Design the shaft that carries and turns a welding positioner's table.

Datum: the table's working face; depths are measured down from it.

- Table and a brass current ring together are 11 mm thick and lie on the shaft's flange. The table has a 25 mm bore and four M8 screws on a 70 mm circle.
- The brass ring also grips the flange's rim over 10 mm, in a bore of 85.92 mm.
- Two 6007 bearings (35 mm bore) lie at 23 to 37 and 62 to 76 mm. A 2 mm support washer lies above the upper one and another below the lower one. A 25 mm spacer stands between their inner rings.
- A gear with 30 mm bore sits from 78 to 100 mm, driven by an 8 × 7 × 16 key. An M25 × 1.5 locknut, 8 mm thick, holds the stack from below.
- Load: 981 N sideways, 100 mm above the face; 50 Nm peak torque at up to 6 rpm.
- 400 A passes from table to ring; the shaft need not carry it.
- 200 a year.

At the upper bearing the load bends the shaft with 981 N × 0.13 m = 128 Nm. On 35 mm with a 16 mm bore that is only 32 MPa, so the bearings set the diameter and plain C45 is strong enough.

The flange is 86 mm across and 10 mm thick, which gives the M8 threads more than a diameter of depth. A 24.95 mm nose above it centres the table and ends flush. Below, the seats step down: 35.01 mm for the bearings, 29.97 mm for the gear, M25 for the nut. Bearings, spacer and gear go on from the tail, and one nut clamps them against the flange.

An undercut below the flange lets the grinding wheel finish the bearing seat. The keyway is 4 mm deep. A 16 mm bore from the tail, 95 mm deep, takes out 0.15 kg and leaves the nose closed against dust.

The piece is turned, then milled, tapped and ground. It is blackened all over, since the current passes from table to ring and not through the shaft.

CAD program (CadQuery, mm):

```python
"""Spindle, z upward. Its nose lies flush in the table, whose working face is at z = 94, not 0."""

from math import radians, tan
import cadquery as cq

SEAM = 0.3
TABLE_FACE = 94
TABLE_T = 8
EDGE = 0.5
HUB_PCD = 70
SPIGOT_D = 25
FLANGE_D = 86
FLANGE_T = 10
SHIM_T = 2
BEARING_BORE = 35
BEARING_W = 14
SPACER_L = 25
SEAT_FIT = 0.01
UNDERCUT_D = 34.4
UNDERCUT_W = 2.5
GEAR_BORE = 30
GEAR_SEAT_L = 20
TAIL_D = 25
TAIL_L = 12
TAIL_CHAMFER = 1.2
RELIEF_D, RELIEF_W, SPINDLE_BORE, SPINDLE_BORE_L = 22.6, 3, 16, 95
GEAR_KEY = (16, 8, 7)
GEAR_KEY_SUNK = 4
RING_WEB = 3
TABLE_UNDER = TABLE_FACE - TABLE_T
FLANGE_Z = TABLE_UNDER - RING_WEB
SHOULDER_Z = FLANGE_Z - FLANGE_T
HOUSING_TOP = SHOULDER_Z - SHIM_T
HOUSING_L = 2 * BEARING_W + SPACER_L
HOUSING_Z = HOUSING_TOP - HOUSING_L
SEAT_END = HOUSING_Z - SHIM_T + EDGE
GEAR_SEAT_END = SEAT_END - GEAR_SEAT_L
SPINDLE_END = GEAR_SEAT_END - TAIL_L
GEAR_KEY_Z = SEAT_END - GEAR_SEAT_L / 2

SEAT_D, GEAR_SEAT_D, NOSE_D = BEARING_BORE + SEAT_FIT, GEAR_BORE - 0.03, SPIGOT_D - 0.05

# Half section of the turned piece, as (radius, z)
SPINDLE_PROFILE = [
    (0, SPINDLE_END),
    (TAIL_D / 2 - TAIL_CHAMFER, SPINDLE_END),
    (TAIL_D / 2, SPINDLE_END + TAIL_CHAMFER),
    (TAIL_D / 2, GEAR_SEAT_END - RELIEF_W),
    (RELIEF_D / 2, GEAR_SEAT_END - RELIEF_W),
    (RELIEF_D / 2, GEAR_SEAT_END),
    (GEAR_SEAT_D / 2 - EDGE, GEAR_SEAT_END),
    (GEAR_SEAT_D / 2, GEAR_SEAT_END + EDGE),
    (GEAR_SEAT_D / 2, SEAT_END),
    (SEAT_D / 2 - EDGE, SEAT_END),
    (SEAT_D / 2, SEAT_END + EDGE),
    (SEAT_D / 2, SHOULDER_Z - UNDERCUT_W),
    (UNDERCUT_D / 2, SHOULDER_Z - UNDERCUT_W),
    (UNDERCUT_D / 2, SHOULDER_Z),
    (FLANGE_D / 2 - EDGE, SHOULDER_Z),
    (FLANGE_D / 2, SHOULDER_Z + EDGE),
    (FLANGE_D / 2, FLANGE_Z - EDGE),
    (FLANGE_D / 2 - EDGE, FLANGE_Z),
    (NOSE_D / 2, FLANGE_Z),
    (NOSE_D / 2, TABLE_FACE - SEAM),
    (NOSE_D / 2 - SEAM, TABLE_FACE),
    (0, TABLE_FACE),
]

bore, bore_end = SPINDLE_BORE / 2, SPINDLE_END + SPINDLE_BORE_L
drilled = (
    cq.Workplane("XZ")
    .polyline([(0, SPINDLE_END), (bore, SPINDLE_END), (bore, bore_end), (0, bore_end + bore * tan(radians(20)))])
    .close()
    .revolve(360, (0, 0, 0), (0, 1, 0))
)
bolt_holes = (
    cq.Workplane("XY", origin=(0, 0, FLANGE_Z))
    .polarArray(HUB_PCD / 2, 0, 360, 4)
    .circle(4)  # M8
    .extrude(-FLANGE_T)
)
keyway = (
    cq.Workplane("YZ", origin=(GEAR_BORE / 2 - GEAR_KEY_SUNK, 0, GEAR_KEY_Z))
    .slot2D(GEAR_KEY[0], GEAR_KEY[1], 90)
    .extrude(GEAR_KEY[2])
)

spindle = (
    cq.Workplane("XZ")
    .polyline(SPINDLE_PROFILE)
    .close()
    .revolve(360, (0, 0, 0), (0, 1, 0))
    .cut(drilled)
    .cut(bolt_holes)
    .cut(keyway)
)

result = spindle
```
